The side walls of a conveyor keep goods on its belt. At the upper hinge, where the head section swings against the incline, the wall must stay shut at every bend from 25 to 45 degrees. This piece is the head's part of that wall, on the far side.

Datum: hinge axis; angles from the head's upright, toward the incline.
- Head rail's wall: 25 mm thick, up to 107 mm high; it ends 62 mm before the axis.
- Belt: runs over a roller about the axis, surface at 42 mm radius. Stay 3 mm off it.
- The incline's wall fills the outer 16.5 mm of the thickness. Its edge stands between 8 and 28 degrees, depending on the bend. The inner 8.5 mm are free up to 4 degrees beyond the bend angle.
- Fixing: a hinge plate on the outer face, with M6 screws 47 mm before the axis and above it, both 74 mm up.
- Goods lean on it. 300 a year.

A butt joint would open by 20 degrees over the range, so the two walls have to overlap. I mill the filler from 6061 in two steps of thickness.

From the rail's end to the axis it is the full 25 mm thick, between 45 and 107 mm height. Its outer 17 mm go on round the hinge by 7 degrees, which leaves 1 degree to the incline's wall at the smallest bend. The inner 8 mm go on to 29 degrees as a leaf, sliding behind that wall with 0.5 mm of play. At 45 degrees the edge stands at 28, so the leaf still covers it. At 25 degrees the leaf just uses up the free room.

Top and bottom follow arcs about the axis, so the gap to the belt doesn't change as the head swings. Two blind M6 threads from the outer face take the plate's screws, and the goods' side stays smooth. Black powder coat.

The part in FreeCAD (millimetres):

```python
"""Crest filler far."""

import math
import FreeCAD as App
import Part
from FreeCAD import Vector

SLOPE = 29
RAIL_W = 25
RAIL_UP = 107
GROOVE_HI = 45
HEAD_RAIL = (-700, -62)
FILLER_SCREWS = [(-47, 74), (0, 74)]
LEAF_U = 17
FILLER_REACH = 7
THREADS = {5: (0.8, 4.2, 12, 15), 6: (1, 5, 16, 19), 8: (1.25, 6.8, 20, 24), 10: (1.5, 8.5, 25, 30)}


def polar(r, angle, y=0):
    """A point in x and z, at the given y."""
    return Vector(r * math.cos(math.radians(angle)), y, r * math.sin(math.radians(angle)))


def turned(*profile):
    """A body of revolution about z, from (diameter, z) corners."""
    points = [Vector(d / 2, 0, z) for d, z in profile]
    face = Part.Face(Part.makePolygon(points + points[:1]))
    return face.revolve(Vector(0, 0, 0), Vector(0, 0, 1), 360)


def blind_thread(size, mouth, way):
    """A countersunk tapped hole that ends in the drill's point, as a body to cut away."""
    _, core, depth, drilled = THREADS[size]
    hole = turned((0, 0), (size + 0.6, 0), (size, 0.3), (size, depth), (core, depth), (core, drilled), (0, drilled + 0.3 * core))
    hole.Placement = App.Placement(mouth, App.Rotation(Vector(0, 0, 1), way))
    return hole


def crest_wall(end, reach, y0, y1):
    """The side wall from a rail's end to the hinge, and on round it by reach degrees."""
    way = -math.copysign(1, end)
    last = 90 - way * reach
    middle = 90 - way * reach / 2
    low, high = Vector(end, y0, GROOVE_HI), Vector(end, y0, RAIL_UP)
    hinge_low, hinge_high = Vector(0, y0, GROOVE_HI), Vector(0, y0, RAIL_UP)
    reach_low, reach_high = polar(GROOVE_HI, last, y0), polar(RAIL_UP, last, y0)
    wall = Part.Wire([
        Part.makeLine(low, hinge_low),
        Part.Arc(hinge_low, polar(GROOVE_HI, middle, y0), reach_low).toShape(),
        Part.makeLine(reach_low, reach_high),
        Part.Arc(reach_high, polar(RAIL_UP, middle, y0), hinge_high).toShape(),
        Part.makeLine(hinge_high, high),
        Part.makeLine(high, low),
    ])
    return Part.Face(wall).extrude(Vector(0, y1 - y0, 0))


def make_crest_filler_near():
    """Its leaf laps the incline's wall, so that the wall stays shut as the head swings."""
    filler = crest_wall(HEAD_RAIL[1], FILLER_REACH, 0, LEAF_U)
    filler = filler.fuse(crest_wall(HEAD_RAIL[1], SLOPE, LEAF_U, RAIL_W)).removeSplitter()
    for x, z in FILLER_SCREWS:
        filler = filler.cut(blind_thread(6, Vector(x, 0, z), Vector(0, 1, 0)))
    return filler


near = make_crest_filler_near()

result = near.mirror(Vector(0, 0, 0), Vector(0, 1, 0))
Part.show(result)
```
